Inside a robot's forearm joint a 45 mm bundle of cables passes through a hollow reducer whose input shaft spins at up to 2,750 rpm, and something must keep the two apart; 400 are needed a year. Measured back from the reducer's output face, the spinning shaft and its pulley have a 57 mm bore from 8 to 98 mm, with screw heads on the pulley reaching 101 mm. The output face turns slowly with the cables and offers a 54 mm centring bore 7 mm deep and four M4 threads on a 70 mm circle, with a free space in front of it 128 mm across and 10 mm deep.

The guard should turn with the cables, so I fix it to the output face and let it reach back through the spinning shaft. It is turned from hollow 6061 bar, which is light and needs little boring.

The bore is 50 mm, 2.5 mm clear all round the bundle. The outside is 53.96 mm: it centres in the 54 mm bore and leaves 1.5 mm to the spinning shaft. That makes a wall of 2 mm. The tube reaches 115 mm back, 14 mm past the last turning screw head, so the cables can't touch it where they bend in.

The flange is 82 mm across and 4 mm thick. With M4 heads on it the stack is 8 mm high, inside the 10 mm space. The rims of the bore are chamfered 0.5 mm. That alone would be too sharp at the back, where the cables bend in over the rim and twist as the joint turns: it would wear through their jackets. So a flanged polyamide bush is pressed and glued into the back end before the guard is fitted. It is 1 mm thick and 8 mm long in the bore, which leaves 1.5 mm clear round the bundle. Its lip is 3 mm thick and rounded 2 mm on the inside, and at 53 mm across it still passes through the centring bore and the shaft. The bush is a piece of its own, so the program leaves it out.

CAD program (CadQuery, mm):

```python
"""Guard tube. The reducer's output face is at z = 232, and the tube reaches back from it toward -z."""

import cadquery as cq

FIT = 0.04  # a pilot is this much under its bore
LEAD = 0.5  # lead-in chamfer
CLEAR = {3: 3.4, 4: 4.5, 5: 5.5, 6: 6.6, 8: 9, 10: 11, 12: 13.5}

WAVE_COVER = 44
J4_FACE = 188
J4_SEAT = 121
GUARD_D, GUARD_BORE, GUARD_PCD = 54, 50, 70
FLANGE_D, FLANGE_THICKNESS = 82, 4

# A polyamide bush with a rounded lip is glued into the back end, to spare the cables; it is a piece of its own and is not drawn
GUARD_BACK, GUARD_FLANGE = J4_SEAT - 4, J4_FACE + WAVE_COVER

tube = (
    cq.Workplane("XY", origin=(0, 0, GUARD_BACK))
    .circle((GUARD_D - FIT) / 2)
    .extrude(GUARD_FLANGE - GUARD_BACK)
)
flange = (
    cq.Workplane("XY", origin=(0, 0, GUARD_FLANGE))
    .circle(FLANGE_D / 2)
    .extrude(FLANGE_THICKNESS)
)
body = tube.union(flange).faces(">Z").workplane(origin=(0, 0, 0)).hole(GUARD_BORE)

# every outer corner has its lead-in chamfer; the hollow corner under the flange stays sharp
body = (
    body.edges("%CIRCLE")
    .filter(lambda e: abs(e.Center().z - GUARD_FLANGE) > 0.01 or e.radius() > GUARD_D / 2)
    .chamfer(LEAD)
)

# screws
result = (
    body.faces(">Z")
    .workplane(origin=(0, 0, 0))
    .polarArray(GUARD_PCD / 2, 45, 360, 4)
    .hole(CLEAR[4])
)
```
